We need an insulator between the aluminium lid of a battery cell and the two electrode rolls below. It keeps the rolls (under 4 kg) from rising and lets fault gas reach the vent.

Datum: the lid's underside, at its centre; x runs along the lid.
- Lid: four blind pits, 3 mm across and 0.6 mm deep, at x ±25, y ±20. A filling port bulges down 1.4 mm at x 24, 9.8 mm across. The vent disc, 18.6 x 42.6 mm with its long side along y, stands 0.2 mm proud at the centre.
- Terminal plates, 26 mm across, at x ±61.5, with their tops 1.4 mm down. Rubber rings above them spread to about 20.5 mm.
- Connectors and tabs fill x 14.5 to 74.5 on both sides, below the plates.
- Roll tops: 14 mm down.
- A PP film bag, 170.1 x 65.1 mm inside, starts 2 mm down and is to be fixed to this part.

It soaks in carbonate electrolyte. Yearly need: 1,000,000.

PP insulates, withstands the electrolyte and can be heat-welded to a PP bag. One injection moulding does all the jobs.

A 1.3 mm shelf lies in the 1.4 mm gap above the terminal plates. They trap it, but its 0.1 mm of play keeps it from taking the seal's load. Holes of 22 mm leave the rubber rings room to spread, and an 11 mm hole clears the port. Four 2.8 mm pegs locate the shelf in the lid.

Only the middle and the two ends are free of connectors, so the rolls are held there: by a trough 26 mm wide and two feet 9 mm wide. They reach 13.5 mm down, 0.5 mm short of the rolls. All three are cored to 1.3 mm walls with 1° of draft, so the wall is even and cools quickly.

Nine slots, 4 mm wide, cut the trough's floor and both its walls, so gas arrives from the rolls and from the space beside them. Three drains empty each foot.

The part in CadQuery (millimetres):

```python
"""Lower insulator."""

import cadquery as cq

SHOULDER = 204.5
TERMINAL_PITCH = 123
FILM = 0.1
PATCH_T = 0.3
DRAFT = 1
WALL = 0.8
LID_T = 2
FILL_X = 24
PIT_D, PEG_H, PEG_PLAY = 3, 0.5, 0.1  # pegs, in blind pits of the lid
SEAL_ROOM = 22
TURNS, FLAT_L, CORE_R = 42, 137.5, 0.3
FOIL, CATHODE_COAT, ANODE_COAT, SEPARATOR_T = 0.015, 0.085, 0.065, 0.02  # 170 and 65 g/m2 a face, 95% active
CATHODE_T, ANODE_T = FOIL + 2 * CATHODE_COAT, FOIL + 2 * ANODE_COAT
ROLL_H = 186
LAYER_SET = CATHODE_T + ANODE_T + 2 * SEPARATOR_T
CORE_T, SLEEVE_T = 8 * SEPARATOR_T, 3 * SEPARATOR_T
ANODE_R = CORE_R + CORE_T
CATHODE_R = ANODE_R + ANODE_T + SEPARATOR_T
ROLL_T = 2 * (CATHODE_R + TURNS * LAYER_SET + FOIL + SLEEVE_T)
TAPE_T = 0.05
SPACER_T = 1
BAG_W = FLAT_L + ROLL_T + 2 * TAPE_T
BAG_T = 2 * (ROLL_T + TAPE_T)
BAG_R = 3
SHELF_T, FOOT_W, FOOT_PLAY, TROUGH_W, PORT_D = 1.3, 9, 0.5, 26, 11  # lower insulator
PEG_PITCH = 50, 40
SLOT_L, SLOT_W, SLOT_PITCH, SLOTS = 30, 4, 6, 9  # grille
CAN_Z = 2 * FILM
LID_TOP = SHOULDER - PATCH_T - FILM
LID_Z = LID_TOP - LID_T
SPACER_Z = CAN_Z + WALL
BAG_Z = SPACER_Z + SPACER_T
ROLL_Z = BAG_Z + FILM
FOOT_H = LID_Z - ROLL_Z - ROLL_H - FOOT_PLAY


def feet(inset):
    """The lower insulator's two end feet and its trough, which hold the rolls down; with an inset, their hollows."""
    foot_x = (BAG_W - FOOT_W) / 2
    outline = (
        cq.Sketch()
        .rect(TROUGH_W - 2 * inset, BAG_T - 2 * inset)
        .push([(-foot_x, 0), (foot_x, 0)])
        .rect(FOOT_W - 2 * inset, BAG_T - 2 * inset)
        .reset()
        .vertices()
        .fillet(BAG_R - inset)
    )
    return (
        cq.Workplane("XY")
        .placeSketch(outline)
        .extrude(inset - FOOT_H, taper=DRAFT)
        .faces("<Z")
        .edges()
        .fillet(1.5 * SHELF_T - inset)
    )


def grille():
    """Slots through the trough's floor and both its walls: gas reaches the vent from the rolls and the headspace."""
    return (
        cq.Workplane("XY")
        .rarray(1, SLOT_PITCH, 1, SLOTS)
        .slot2D(SLOT_L, SLOT_W)
        .extrude(-FOOT_H, taper=DRAFT)
    )


shelf = (
    cq.Workplane("XY")
    .placeSketch(cq.Sketch().rect(BAG_W, BAG_T).vertices().fillet(BAG_R))
    .extrude(-SHELF_T, taper=DRAFT)
)
pegs = cq.Workplane("XY").rarray(*PEG_PITCH, 2, 2).circle(PIT_D / 2 - PEG_PLAY).extrude(PEG_H)
openings = (
    cq.Workplane("XY")
    .rarray(TERMINAL_PITCH, 1, 2, 1)
    .circle(SEAL_ROOM / 2)
    .pushPoints([(FILL_X, 0)])
    .circle(PORT_D / 2)
    .rarray(BAG_W - FOOT_W, 4 * SLOT_PITCH, 2, 3)  # drains
    .circle(SLOT_W / 2)
    .extrude(-FOOT_H)
)

result = (
    shelf.union(feet(0))
    .cut(feet(SHELF_T))
    .cut(grille())
    .union(pegs)
    .cut(openings)
)
```
